- A plain bearing for the wheel of a pool robot; one sits in each end of the hub.
- The hub is acetal, with a straight 14 mm bore 18.4 mm long and end faces 18.6 mm across.
- It turns on a fixed stainless journal of 9.85 mm, and wants about 0.15 mm of play.
- Beyond each end face of the hub, 1.7 mm is free before a fixed stop: a plastic boss on one side, a steel washer on the other. The part takes the side thrust there and keeps 0.2 mm of float.
- Worst load: 110 N on the wheel, 15.3 mm from the stop on the boss side; running loads are a few newtons at 24 rpm.
- Only pool water lubricates it, and sand gets in.
- 240,000 a year.

With water as the only lubricant I choose acetal, which slides on stainless steel without grease and hardly swells. It is injection moulded and parted at the flange.

The flange is 1.5 mm thick, which leaves the 0.2 mm of float asked for, and 18.5 mm across, just inside the hub's end face.

The sleeve is 6.5 mm long, so two leave 5.4 mm free between them in the hub. The tread lies close to the outer bush, which takes about 91 of the 110 N. On 10 × 8 mm that is 1.1 MPa.

Outside, the sleeve is 14.09 mm at the flange and tapers to just under the bore. It enters by hand and tightens over the last part. The press only has to hold it during assembly, since the stop traps it afterwards. The bore is 10.0 mm at its narrowest and opens by about 0.12 mm for the mould's draft.

The model, in CadQuery:

```python
"""Bush. One goes into each end of a hub; z = 0 under its flange. The light press holds it for fitting; after that the axle's boss or washer traps it."""

import math
import cadquery as cq

AXLE_D = 10
BUSH_D, BUSH_LENGTH, BUSH_FLANGE = 14, 6.5, 1.5


def tan(degrees):
    return math.tan(math.radians(degrees))


r, out, end, draft = AXLE_D / 2, BUSH_D / 2 + 0.045, BUSH_LENGTH, BUSH_LENGTH * tan(0.55)
bush = (
    cq.Workplane("XZ")
    .polyline([(r + 0.5, -BUSH_FLANGE), (out + 2.2, -BUSH_FLANGE), (out + 2.2, 0), (out, 0), (out - draft, end - 0.6), (out - 0.5, end), (r + 0.4, end), (r + draft, end - 0.3),
               (r, 0.5 - BUSH_FLANGE)])
    .close()
    .revolve(360, (0, 0, 0), (0, 1, 0))
)

result = bush
```
